A rotary switch's handle turns 90°, but its stem has 22° of free play in the mechanism, which would leave the handle loose at off and on. A wheel on the stem must draw it home through that play, against about 0.1 N m of seal drag (estimated). Distances run forward from the front face of a partition.

- **Partition:** 1.5 mm thick, with a 5.2 mm hole on the axis. A moving part passes 1.7 mm behind the face.
- **Rotor:** its rear end is at 6.5 mm, with an 11.4 mm bore up to 8.4 mm. It needs a bearing there.
- **Stem:** a 6.5 mm square, 7 mm long, with a shoulder in front. Its end lies at 1.5 to 4.5 mm, depending on the door, and can move 0.3 mm rearward.
- **Plungers:** two, opposed, 6.1 mm wide and centred at 3.25 mm, facing the square's flats at off. Noses have 1.2 mm radius and press with 23 N when their centres are 7.0 mm from the axis, rising 5.2 N/mm.
- **Free radius:** 8.5 mm.
- **Life:** 50,000 greased cycles; 200,000 wheels a year.

Four equal notches, 90° apart and in line with the square's flats, give the same pull at off and on. The wheel also fits the stem in any of its four positions.

Each flank acts over about 24° of turn, so it covers the whole 22° of play. The plungers rise 1.9 mm on it: 2 x 28 N x 1.9 mm over 0.43 rad is a mean of 0.25 N m before friction, against 0.1 N m of drag. Between the flanks the teeth end in plain arcs of 7.9 mm radius.

A 5 mm pivot runs in the partition, and an 11.2 mm hub carries the rotor. The square socket is 7.1 mm deep. With the thickest door the stem still engages by over 3 mm; with the thinnest, 0.3 mm remains before its shoulder, just the end play.

Acetal slides well on greased plungers. The wheel is injection moulded and parted at the teeth's front face, so no seam crosses a flank.

The part in OpenSCAD (millimetres):

```openscad
// Index wheel. z runs rearward, and the partition's front face lies at z = 21.5,
// so a distance forward from that face is 21.5 - z.

$fn = 192;

DRAFT = 0.5;
THROW = 90;
STEM_D = 11;
SQUARE = 6.5;
SOCKET_END = 13.1;
WHEEL_FLANK = [4, 25, 5.6];  // offset, angle, radius
WHEEL_R = 7.9;
WHEEL_FACE = 15.2;
PIVOT_R = 2.5;
DECK = 23;
PARTITION_T = 1.5;
PARTITION_FACE = DECK - PARTITION_T;

back = PARTITION_FACE - 0.1;
eps = 0.002;

function polar(r, angle) = [r * cos(angle), r * sin(angle)];

// A cylinder that narrows upwards by the draft.
module drafted(r, h) {
    cylinder(r1 = r, r2 = r - h * tan(DRAFT), h = h);
}

// A lobe along x, between two flanks, its point cut off at WHEEL_R.
module lobe(flank, h) {
    intersection() {
        translate(polar(flank[0], flank[1])) drafted(flank[2], h);
        translate(polar(flank[0], -flank[1])) drafted(flank[2], h);
        drafted(WHEEL_R, h);
    }
}

// The middle of the wheel, with the draft rounded about the corners between lobes.
module core(flank, h) {
    centre = polar(flank[0], flank[1]);
    m = (centre[0] - centre[1]) / 2;
    corner = m + sqrt(m * m + (pow(flank[2], 2) - pow(flank[0], 2)) / 2);
    root = 1;  // reaches down into the hub

    difference() {
        translate([-corner, -corner, -root])
            cube([2 * corner, 2 * corner, h + root]);
        for (x = [-corner, corner], y = [-corner, corner])
            translate([x, y, 0])
                cylinder(r1 = 0, r2 = (h + eps) * tan(DRAFT), h = h + eps, $fn = 24);
    }
}

// The round hub that carries the rotor, chamfered at its foot, runs into the wheel by eps.
module stem() {
    r = STEM_D / 2 + 0.08;
    h = WHEEL_FACE - SOCKET_END - 0.2;
    c = 0.4;
    translate([0, 0, WHEEL_FACE - h])
        rotate_extrude()
            polygon([[0, 0], [r - c, 0], [r, c], [r, h + eps], [0, h + eps]]);
}

module socket() {
    r = 1;
    p = (SQUARE + 0.1) / 2 - r;
    translate([0, 0, SOCKET_END])
        hull()
            for (x = [-p, p], y = [-p, p])
                translate([x, y, 0])
                    drafted(r, back - 1 - SOCKET_END);
}

difference() {
    union() {
        translate([0, 0, WHEEL_FACE])
            rotate([0, 0, THROW / 2]) {
                for (i = [0:3])
                    rotate([0, 0, i * 90])
                        lobe(WHEEL_FLANK, back - WHEEL_FACE);
                core(WHEEL_FLANK, back - WHEEL_FACE);
            }
        stem();
        translate([0, 0, back - eps])
            cylinder(r = PIVOT_R, h = PARTITION_T + eps);
    }
    socket();
}
```
